We need the floor panel of a small electrical cabinet, through which cables and cooling air enter. Datum: the middle of the cabinet's back, outer face; x right, depth toward the door.

- It fits between side walls whose inner faces are 277.6 mm apart, and against a back 1.2 mm thick with a 1.2 mm inside radius at its corners.
- The underside is 190 mm below the cabinet's middle. The walls' front edges are at depth 211, and their sealing lips stand 250 mm apart and reach to depth 221.
- The door's seal meets the floor's edge 175.6 mm below the middle.
- Cable glands: M16 at (−78, 40) and (30, 70); M12 at (74, 34) and (46, 34).
- Air for an inverter enters round (50, 145), under an 80 mm filter held by M4 fixings on a 71.5 mm square. Fingers must stay out.
- 200 a year, for dusty shops.

Dust decides the front edge: the door's seal needs an unbroken lip. So the panel turns up by 15 mm at the front and then forward by 10 mm, level with the lips of the side walls. It ends 0.2 mm short of them at each corner, a gap that is easily welded. Two wider gaps at each corner must be welded shut too, with filler wire, or dust gets in: a slot 1.2 mm wide and 11 mm long between the panel's front edge and the inturned front of the side wall, and a hole of 2.6 x 1.2 mm where the bends of the two lips meet.

The panel is 1.2 mm DC01, laser-cut and folded, then powder-coated with the cabinet. It fills the 277.6 mm between the walls, and its two back corners are cut off by 1.2 mm to clear the radius there.

Gland holes are 16.2 and 12.2 mm, so the threads pass and lock nuts hold them from inside.

Air comes in through seven slots of 60 x 4 mm, about 1,650 mm² in all. They are too narrow for a finger, and all lie under the filter. Its four studs press into 4 mm holes.

CAD program (build123d, mm):

```python
"""Cabinet floor; from the middle of the cabinet's back, the door toward -y, so that depths are negative y."""

from build123d import *

CABINET_W, CABINET_H, CABINET_D = 280, 380, 211
SHEET, BEND_R = 1.2, 1.2
FOLD = SHEET + BEND_R
RETURN, LIP, SEAM_GAP = 15, 10, 0.2
OPENING_W, OPENING_H = CABINET_W - 2 * RETURN, CABINET_H - 2 * RETURN
GLAND_XYS, GLAND_HOLE = [(-78, -40), (30, -70)], 16.2  # supply and motor
SMALL_GLAND_XYS, SMALL_GLAND_HOLE = [(74, -34), (46, -34)], 12.2  # braking resistor and its cut-out
AIR_SLOT, AIR_SLOT_GRID = (60, 4), (0, 10, 1, 7)
FLOOR_SLOTS_XY = (50, -145)
VENT_FAN_HOLES = (71.5, 71.5, 2, 2)
VENT_STUD_D = 4
SIDES = (-1, 1)


def folded(points, plane, thickness=SHEET, radius=BEND_R):
    """The section of a folded sheet whose middle runs through the points."""
    with BuildSketch(plane) as section:
        with BuildLine():
            FilletPolyline(points, radius=radius + thickness / 2)
        trace(line_width=thickness)
    return section.sketch


def cabinet_end(side):
    """Roof (1) or floor (-1), let in between the shell's walls."""
    mid, inside = SHEET / 2, CABINET_W - 2 * SHEET
    level, lip = side * (CABINET_H / 2 - mid), side * (OPENING_H / 2 + mid)
    with BuildPart() as end:
        with BuildSketch(Plane.XY.offset(level)) as panel:
            with Locations((0, -SHEET)):
                Rectangle(inside, CABINET_D - SHEET - FOLD, align=(Align.CENTER, Align.MAX))
            chamfer(panel.vertices().group_by(Axis.Y)[-1], BEND_R)
        extrude(amount=mid, both=True)
        extrude(folded([(RETURN - CABINET_D, level), (mid - CABINET_D, level), (mid - CABINET_D, lip), (-CABINET_D - LIP, lip)], Plane.YZ), OPENING_W / 2 + FOLD, both=True)
        with Locations([(s * (OPENING_W / 2 + FOLD), -CABINET_D, side * OPENING_H / 2) for s in SIDES]):
            Box(2 * (FOLD + SEAM_GAP), 4 * LIP, 2 * FOLD, mode=Mode.SUBTRACT)
    return end.part


with BuildPart() as floor:
    add(cabinet_end(-1))
    with BuildSketch(Plane.XY.offset(-CABINET_H / 2)):
        with Locations(GLAND_XYS):
            Circle(GLAND_HOLE / 2)
        with Locations(SMALL_GLAND_XYS):
            Circle(SMALL_GLAND_HOLE / 2)
        with Locations(FLOOR_SLOTS_XY):
            with GridLocations(*AIR_SLOT_GRID):
                SlotOverall(*AIR_SLOT)
            with GridLocations(*VENT_FAN_HOLES):
                Circle(VENT_STUD_D / 2)
    extrude(amount=SHEET, mode=Mode.SUBTRACT)

result = floor.part
```
